An upright aluminium beam is held from behind by four M4 screws, two in each of its back slots. Your part sits in a slot and takes its two screws; with 300 machines a year that makes 600.

The slot is 7.3 wide and 3.5 high, behind lips 2 mm thick with a 4.5 mm mouth. A plate closes its lower end. Measured up from that plate, the screws come in at 44 and 104 mm. They reach 3.2 mm past the inner face of the lips, where a shallow groove gives room for the tips. We tighten them to 2.2 N m, 2.5 kN each, and don't want the lips crushed. Once the beam is closed nobody can reach inside, and the fitter has both hands full holding it up. Dry indoor air.

In an upright slot a loose nut slides down out of reach. So I let the part stand on the plate that closes the slot: a strip 114 mm long, with M4 threads 44 and 104 mm from its foot, has both holes waiting at the right height. The last 10 mm is metal beyond the upper thread.

The section is 7 × 3 mm bright C45 flat steel, which slides in the 7.3 × 3.5 slot and can't turn. Three millimetres gives just over four turns of M4, and at 2.5 kN a screw that asks for steel. Inside its rounded corners the strip bears on 0.85 mm of lip at each side, but over a longer stretch than a nut would. It is sawn, drilled, tapped through and zinc plated.

The part in build123d (millimetres):

```python
"""Adapter strip. Z runs down from its upper end: the threads at z = 10 and 70 are 104 and 44 mm above its foot."""

from build123d import *

WIDTH = 40
PLATE_T = 8
AXIS_H = 43
BEAM_L = 220
STRIP_R = 0.4
CARRIAGE_H = 30
CARRIAGE_TOP = AXIS_H + CARRIAGE_H / 2
ADAPTER_L = 80
ADAPTER_SPAN = 60
Z_BEAM_TOP = 232
Y_HEIGHT = CARRIAGE_TOP + PLATE_T + WIDTH / 2
SLOT_STRIP_W, SLOT_STRIP_T = 7, 3
ADAPTER_STRIP_HOLES = [(ADAPTER_L + s * ADAPTER_SPAN) / 2 for s in (-1, 1)]
ADAPTER_STRIP_Z = Z_BEAM_TOP - Y_HEIGHT - ADAPTER_L / 2


def top(y):
    """The plane at height y that faces +Y; plan() gives points on it."""
    return Plane(origin=(0, y, 0), x_dir=(1, 0, 0), z_dir=(0, 1, 0))


def plan(points):
    return [(x, -z) for x, z in points]


length = BEAM_L - ADAPTER_STRIP_Z
holes = ADAPTER_STRIP_HOLES

with BuildPart() as strip:
    with BuildSketch():
        RectangleRounded(SLOT_STRIP_W, SLOT_STRIP_T, STRIP_R, align=(Align.CENTER, Align.MIN))
    extrude(amount=length)
    with Locations(top(SLOT_STRIP_T)), Locations(*plan([(0, z) for z in holes])):
        Hole(2)

result = strip.part
```
